A robot's upper arm is an aluminium tube that has to be joined, removably, to the shoulder joint. Design the piece between them. Datum: floor of the joint's socket z 0, +Z along the tube.
- Socket: bore 80 mm, 11.2 deep, 90.6 mm body. Clearance holes for twelve radial M3 × 10 countersunk screws at z 6.35, first at 22.5°. Hole for a 3 mm pin at 90°, radius 36.5, 4.5 deep. An O-ring of 1 mm cord lies in the floor's corner.
- Tube: 66 mm outside, end face at z 21, bore 61.4 for 21 mm. One keyway at 0°, 3.02 wide, reaching radius 31.7; the tube's angle is set by it.
- Wires with plugs 10.2 mm wide pass through.
- Bending peaks at 70 N m.
- IP65.
- 500 a year.

The joint side must unscrew and the tube side never needs to, so one end is a spigot with tapped holes and the other a nose for epoxy. Both are round and coaxial, which suits turning from heavy 6061 tube.

The nose is 61.3 mm across and 20 mm long, with a 0.05 mm glue gap all round. In bending the bond sees 70,000 / (π × 30.65² × 20) = 1.2 MPa, low for epoxy. A 3 mm pin pressed into the nose runs in the keyway and sets the angle while the glue cures. The keyway runs on past the nose, so the epoxy must also fill it along the nose and wet the shoulder at the tube's end, or water gets in there.

The spigot is 79.96 mm. A 1.4 mm chamfer at its end squeezes the O-ring into the socket's corner. The M3 holes are 7.05 mm deep and blind, with almost 5 mm left above the 56 mm bore, so coolant can't follow a screw inside.

A fillet of almost 7 mm leads from the 90.6 mm rim down to the tube.

The model, in CadQuery:

```python
"""Tube collar 17. In its frame, the coupling's, z = 0 is the lower edge of the rubber band that covers the screws, 1 mm above the socket's floor; +Z runs along the tube."""

import cadquery as cq

TAP_ROOM = 1  # thread beyond a screw's tip
BAND_WALL = 1.2
SEAT_BACK = 1  # the spigot's face bears this far behind the band
SEAT_WIDTH = 7
SPIGOT_PLAY = 0.04
SCREW_SINK = 0.15
DOWEL_LENGTH = 8
DOWEL_SEAT = 2.98
CORD_CHAMFER = 1.4
LEAD_IN = 0.4

d = 90.6
band = 10.5
spigot = 80
screw = 3
radial_screws = 12
radial_length = 10

r = d / 2
collar_r = r - BAND_WALL
radial_z = band / 2 + 0.1
dowel_y = (spigot - SEAT_WIDTH) / 2
radial_thread = radial_length + SCREW_SINK - (collar_r - spigot / 2) + TAP_ROOM

UPPER_TUBE_D, UPPER_TUBE_WALL = 66, 2.5
COLLAR_FLANGE, COLLAR_NOSE, NOSE_WALL, NOSE_PLAY, TUBE_SKIM = 2.5, 20, 2.5, 0.1, 0.2
KEY_ANGLE = 0


def spread(count, first=0):
    return [first + k * 360 / count for k in range(count)]


sweep = 7  # fillet
tube_r = UPPER_TUBE_D / 2
spigot_r = (spigot - SPIGOT_PLAY) / 2
flange = band + COLLAR_FLANGE
top = flange + sweep  # the end of the tube
nose = tube_r - UPPER_TUBE_WALL + TUBE_SKIM - NOSE_PLAY / 2
nose_top = top + COLLAR_NOSE
wide = tube_r - UPPER_TUBE_WALL - NOSE_WALL

collar = (
    cq.Workplane("XZ")
    # spigot
    .moveTo(wide + LEAD_IN, -SEAT_BACK)
    .lineTo(spigot_r - CORD_CHAMFER, -SEAT_BACK)
    .lineTo(spigot_r, -SEAT_BACK + CORD_CHAMFER)
    .lineTo(spigot_r, band)
    .lineTo(r - 0.2, band)
    .lineTo(r, band + 0.2)
    # neck
    .lineTo(r, flange - 1)
    .tangentArcPoint((r - 1, flange), relative=False)
    .lineTo(tube_r + sweep - 0.2, flange)
    .tangentArcPoint((tube_r, top - 0.2), relative=False)
    .lineTo(tube_r, top)
    .lineTo(nose, top)
    .lineTo(nose, nose_top - 0.6)
    .lineTo(nose - 0.6, nose_top)
    # bore
    .lineTo(wide + LEAD_IN, nose_top)
    .lineTo(wide, nose_top - LEAD_IN)
    .lineTo(wide, -SEAT_BACK + LEAD_IN)
    .close()
    .revolve(360, (0, 0), (0, 1))
)

# The blind radial threads and the dowel hole of the spigot
thread = (
    cq.Workplane("YZ", origin=(spigot / 2, 0, radial_z))
    .circle(screw / 2)
    .extrude(-radial_thread)
)
for angle in spread(radial_screws, 90 - 90 / radial_screws):
    collar = collar.cut(thread.rotate((0, 0, 0), (0, 0, 1), angle))

dowel = (
    cq.Workplane("XY", origin=(0, dowel_y, -SEAT_BACK))
    .circle(DOWEL_SEAT / 2)
    .extrude(DOWEL_LENGTH / 2)
)
collar = collar.cut(dowel)

# The key pin's hole in the nose
key = (
    cq.Workplane("YZ", origin=(nose, 0, top + COLLAR_NOSE / 2))
    .circle(DOWEL_SEAT / 2)
    .extrude(-2 * NOSE_WALL)
    .rotate((0, 0, 0), (0, 0, 1), KEY_ANGLE)
)
collar = collar.cut(key)

result = collar
```
